On top of an upright bearing housing, this part keeps dirt out and grease in while a hollow shaft turns slowly by hand inside it. Heights count from the housing's top face, which is 174 mm across with a 139.95 mm bore and four M6 threads on a 157 mm circle. A lock nut of 120 mm diameter ends 2 mm below that face. Above it the shaft narrows to 70 mm and rises to 26 mm; a 70 x 90 x 10 mm lip seal must run on it. Two upright plates, 176 mm apart, flank the housing. No load acts on it apart from the odd knock. 40 pieces a year.

The seal has to run true to the shaft, so everything that matters is round, and I turn the cap from a flame-cut ring of S355. A spigot 4 mm deep and 139.85 mm in diameter centres it in the housing's bore. The outside matches the housing at 174 mm, which leaves 1 mm to each plate.

Inside, a 126 mm recess clears the nut by 3 mm all round and 6 mm above. Over it stands an 8 mm web with a 74 mm hole, 2 mm clear of the shaft. The seal is pressed in from the top against this web, in a pocket 90 mm wide and 10 deep. Recess, web and pocket add up to 22 mm above the joint. Four 6.6 mm holes take the M6 screws.

The part in FreeCAD (millimetres):

```python
"""Elbow cap."""

import FreeCAD as App
import Part
from FreeCAD import Vector
from math import cos, radians, sin

CLEAR = {4: 4.5, 5: 5.5, 6: 6.6, 8: 9, 10: 11, 12: 13.5, 16: 17.5}
HOUSING_GRIP = 0.05
ELBOW_D = 174
ELBOW_UPPER = (90, 140, 32, 24)
CAP_SEAL = (70, 90, 10)
ELBOW_NUT = (90, 120, 22)
ELBOW_CAP_T = 22
ELBOW_CAP_BOLTS = (78.5, 4, 45)


def half_section(*corners):
    """The section that is revolved about Z: (radius, z), with a chamfer as third size."""
    points = []
    for before, corner, after in zip(corners[-1:] + corners, corners, corners[1:] + corners[:1]):
        here = Vector(corner[0], 0, corner[1])
        if corner[2:]:
            for other in (before, after):
                direction = Vector(other[0], 0, other[1]) - here
                direction.normalize()
                points.append(here + direction * corner[2])
        else:
            points.append(here)
    return Part.Face(Part.makePolygon(points + points[:1]))


def polar(radius, angle):
    return radius * cos(radians(angle)), radius * sin(radians(angle))


def ring(radius, count, start=0):
    return [polar(radius, start + 360 * i / count) for i in range(count)]


def cup_seat(bearing):
    return (bearing[1] - HOUSING_GRIP) / 2


r, pilot, room, bore, seal = ELBOW_D / 2, cup_seat(ELBOW_UPPER) - 0.05, ELBOW_NUT[1] / 2 + 3, CAP_SEAL[0] / 2 + 2, CAP_SEAL[1] / 2
section = half_section((room, -4), (pilot, -4, 1), (pilot, 0), (r, 0, 0.5), (r, ELBOW_CAP_T, 1), (seal, ELBOW_CAP_T, 1), (seal, ELBOW_CAP_T - CAP_SEAL[2]),
                       (bore, ELBOW_CAP_T - CAP_SEAL[2]), (bore, 4), (room, 4))
cap = section.revolve(Vector(0, 0, 0), Vector(0, 0, 1), 360)
for x, y in ring(*ELBOW_CAP_BOLTS):
    cap = cap.cut(Part.makeCylinder(CLEAR[6] / 2, ELBOW_CAP_T + 2, Vector(x, y, -1)))

result = cap
Part.show(result)
```
